- Middle shaft of a two-stage wheel gearbox; it takes torque from one gear and passes it to the next.
- Datum: the gearbox's mounting face, z along the shaft.
- Ball bearings 8 × 22 × 7 at z 4.2 to 11.2 and z 39 to 46; free room from z 3 to 47.
- Incoming gear: 80 teeth, module 0.8, at z 17 to 24; with its hub z 12 to 24, bore 10 mm, keyway 3 mm wide.
- Outgoing gear: 70 teeth, module 1.25, profile shift −0.4, z 25 to 37, centres 51.25 mm away.
- Peak torque 12 N·m in both directions; 375 rpm at rated load.
- Runs in grease. 2,000 a year.

A centre distance of 51.25 mm with 70 teeth leaves 12 for the pinion. That few would be undercut, so it gets a profile shift of +0.4, where 0.30 is the least that avoids it.

The pinion's root is 12.9 mm across. As a separate piece on a 10 mm seat it would have almost no metal left over its keyway, so I cut it on the shaft. It is 14 mm wide and overlaps the 12 mm gear by 1 mm at each side.

The shaft is turned from 16MnCr5, its keyseat milled and its teeth hobbed, then case-hardened. The journals (8.006 mm) and the gear's seat (10.02 mm) are ground afterwards for a tight fit. The pinion's end face is the stop for the incoming gear. At the keyseat, taken as only 8.2 mm round, 12 N·m makes 111 MPa in torsion. Up to 0.8 kN at the inner bearing, 15 mm away, adds about 220 MPa in bending, which the steel's core takes.

The part in CadQuery (millimetres):

```python
"""Layshaft."""

from math import acos, cos, pi, radians, sin, tan
import cadquery as cq

PINION_TEETH = 12
SHIFT = 0.4
BACKLASH = 0.06
FINAL_MODULE = 1.25
SMALL_BEARING = (8, 22, 7)
INNER_SEAT_Z = 4
OUTER_SEAT_Z = 39
JOURNAL_FIT = 0.006
END_FLOAT = 0.2  # behind the inner bearings, for the tolerances of seats and gasket
LAY_SEAT_D, LAY_PINION_Z, LAY_KEY, LAY_KEY_Z = 10, (24, 38), (3, 3, 10), 17.5  # keys to DIN 6885 A
KEY_DEPTHS = {3: (1.8, 1.4), 5: (3, 2.3), 8: (4, 3.3)}  # DIN 6885: in the shaft, in the hub


def tip_radius(module, teeth, shift):
    return module * (teeth / 2 + 1 + shift)


def gear(module, teeth, shift, z):
    """A 20 degree involute spur gear's outline at height z, with a tooth on +x."""
    pressure, pitch = radians(20), module * teeth / 2
    base, tip = pitch * cos(pressure), tip_radius(module, teeth, shift)
    root = tip - 2.25 * module
    involute = lambda angle: tan(angle) - angle
    half_thickness = (module * (pi / 2 + 2 * shift * tan(pressure)) - BACKLASH) / (2 * pitch)
    half = lambda r: half_thickness + involute(pressure) - involute(acos(min(base / r, 1)))
    at = lambda r, angle: (r * cos(angle), r * sin(angle))
    start = max(base, root)
    middle = (start + tip) / 2
    outline = cq.Workplane("XY", origin=(0, 0, z)).moveTo(*at(start, -half(start)))
    for k in range(teeth):
        a, following = 2 * pi * k / teeth, 2 * pi * (k + 1) / teeth
        outline = (
            outline.threePointArc(at(middle, a - half(middle)), at(tip, a - half(tip)))
            .lineTo(*at(tip, a + half(tip)))
            .threePointArc(at(middle, a + half(middle)), at(start, a + half(start)))
        )
        floor_end = at(start, following - half(start))
        if start > root:
            outline = outline.threePointArc(at(root, (a + following) / 2), floor_end)
        else:
            outline = outline.lineTo(*floor_end)
    return outline.close()


def key_face(key, shaft_d, z):
    """A parallel key's outline on the floor of its seat, on the +x side of a shaft."""
    floor = shaft_d / 2 - KEY_DEPTHS[key[0]][0]
    return cq.Workplane("YZ", origin=(floor, 0, z)).slot2D(key[2], key[0], 90)


SMALL_FLOOR_Z = OUTER_SEAT_Z + SMALL_BEARING[2]


def layshaft_profile():
    """From the inner end outward; the pinion goes around the core."""
    journal, gear_seat = (SMALL_BEARING[0] + JOURNAL_FIT) / 2, (LAY_SEAT_D + 0.02) / 2
    start, shoulder, low = INNER_SEAT_Z, INNER_SEAT_Z + SMALL_BEARING[2] + END_FLOAT, LAY_PINION_Z[0]
    return [
        (journal - 0.5, start),
        (journal, start + 0.5),
        (journal, shoulder),
        (gear_seat - 0.3, shoulder),
        (gear_seat, shoulder + 0.3),
        (gear_seat, low),
        (5.5, low),
        (5.5, OUTER_SEAT_Z),
        (journal, OUTER_SEAT_Z),
        (journal, SMALL_FLOOR_Z - 0.5),
        (journal - 0.5, SMALL_FLOOR_Z),
    ]


shaft = (
    cq.Workplane("XZ")
    .polyline([(0, INNER_SEAT_Z), *layshaft_profile(), (0, SMALL_FLOOR_Z)])
    .close()
    .revolve(360, (0, 0), (0, 1))
)
pinion = gear(FINAL_MODULE, PINION_TEETH, SHIFT, LAY_PINION_Z[0]).extrude(LAY_PINION_Z[1] - LAY_PINION_Z[0])
keyseat = key_face(LAY_KEY, LAY_SEAT_D, LAY_KEY_Z).extrude(LAY_KEY[1])

result = shaft.union(pinion).cut(keyseat)
```
